This shaft drives the two chains of a scraper belt. Distances are in mm from the belt's middle.

On each side a sprocket hub, bore 30, sits from 148 to 190 with a key 8 × 7 × 36; both sprockets must be in step. Bearings UCF 205, bore 25, have their middles at 239.5 and end at 259. On the far side only, a clutch hub, bore 25, begins at 261. A spring pin of 8 holds it at 274, and its chain wheel runs at 303. With the clutch off, a hand crank goes on that end, secured by an M8 screw.

The shaft turns at 9 rpm either way, until the clutch skips at 180 Nm. The drive chain then pulls up with 3170 N, while one belt chain, at 184, may pull level with 3450 N. Scraper bars pass 21 from the axis, with chips and emulsion. 200 a year.

The shaft is turned from C45; keyways are milled, and the pin's hole is drilled across.

Its middle is 35 mm thick, which clears the bars by at least 3.5. It ends in shoulders at 148 that set both hubs. The seats are 30 and the journals 25, to suit hubs and bearings. Both keyways, 4 deep, lie on the same side, which keeps the sprockets in step.

The near end stops with its bearing at 259. The far end runs on to 330, so that the clutch hub is supported beyond the chain's plane at 303. It has an M8 thread 16 deep for the crank.

The weakest place is the pin's hole at 274. The drive chain bends the shaft there by 3170 × 0.029 = 92 Nm. With the hole of 8 taken off, that gives about 130 MPa, and the twist 80. Together that is √(130² + 3 × 80²) = 190 MPa, under two thirds of C45's yield strength.

The part in OpenSCAD (millimetres):

```openscad
// Drive shaft.

$fn = 96;

PIN_L = 32;
CHAIN_X = (400 - PIN_L) / 2;
SPROCKET_T = 12;
SLIP = 0.05;
SHAFT_BAR = 35;
SHAFT_D = 30;
JOURNAL_D = 25;
SHOULDER_X = 205;
SHAFT_X = [-330, 259];
CRANK_THREAD = 16;
KEY_W = 8;
KEY_L = 36;
KEY_DEPTH = 4;
HUB_L = 42;
ROOT_R = 1;  // at shoulders
CHAMFER = 1;
KEY_X = CHAIN_X + SPROCKET_T / 2 - HUB_L / 2;
CLUTCH_PIN_OUT = 274;
CLUTCH_PIN_D = 8;
SIDES = [1, -1];  // near, far
HUB_SHOULDER_X = KEY_X - HUB_L / 2;
eps = 0.01;

function reversed(points) = [for (i = [len(points) - 1 : -1 : 0]) points[i]];

// The fillet from a shoulder at x down to the radius r.
function root(r, x, side) = [
    for (a = [0 : 7.5 : 90])
        [r + ROOT_R * (1 - sin(a)), side * (x + ROOT_R * (1 - cos(a)))]
];

// From the middle length to one end: the hub's seat, and the journal, h6 in UCF 205.
// Points are (radius, along).
function shaft_end(end) =
    let (side = sign(end), seat = (SHAFT_D - SLIP) / 2, journal = JOURNAL_D / 2)
    concat(
        [[SHAFT_BAR / 2, side * HUB_SHOULDER_X]],
        root(seat, HUB_SHOULDER_X, side),
        [
            [seat, side * (SHOULDER_X - CHAMFER)],
            [seat - CHAMFER, side * SHOULDER_X]
        ],
        root(journal, SHOULDER_X, side),
        [
            [journal, end - side * CHAMFER],
            [journal - CHAMFER, end],
            [0, end]
        ]
    );

DRIVE_SHAFT = concat(reversed(shaft_end(SHAFT_X[0])), shaft_end(SHAFT_X[1]));

// A keyway along X, open upwards.
module keyway() {
    translate([0, 0, SHAFT_D / 2 - KEY_DEPTH])
        linear_extrude(SHAFT_D / 2 + KEY_DEPTH)
            hull()
                for (side = SIDES)
                    translate([side * (KEY_L - KEY_W) / 2, 0])
                        circle(d = KEY_W);
}

// A tapped hole along +X whose core is drilled three pitches deeper.
module blind_thread(mouth, depth, size, pitch) {
    translate([mouth - eps, 0, 0])
        rotate([0, 90, 0]) {
            cylinder(h = depth + eps, d = size);
            cylinder(h = depth + 3 * pitch + eps, d = round((size - pitch) * 10) / 10);
        }
}

difference() {
    rotate([0, 90, 0])
        rotate_extrude()
            polygon(DRIVE_SHAFT);

    // keyed shaft 30
    for (side = SIDES)
        translate([side * KEY_X, 0, 0])
            keyway();

    translate([-CLUTCH_PIN_OUT, 0, 0])
        cylinder(h = 2 * SHAFT_D, d = CLUTCH_PIN_D, center = true);

    blind_thread(SHAFT_X[0], CRANK_THREAD, 8, 1.25);  // for the hand crank
}
```
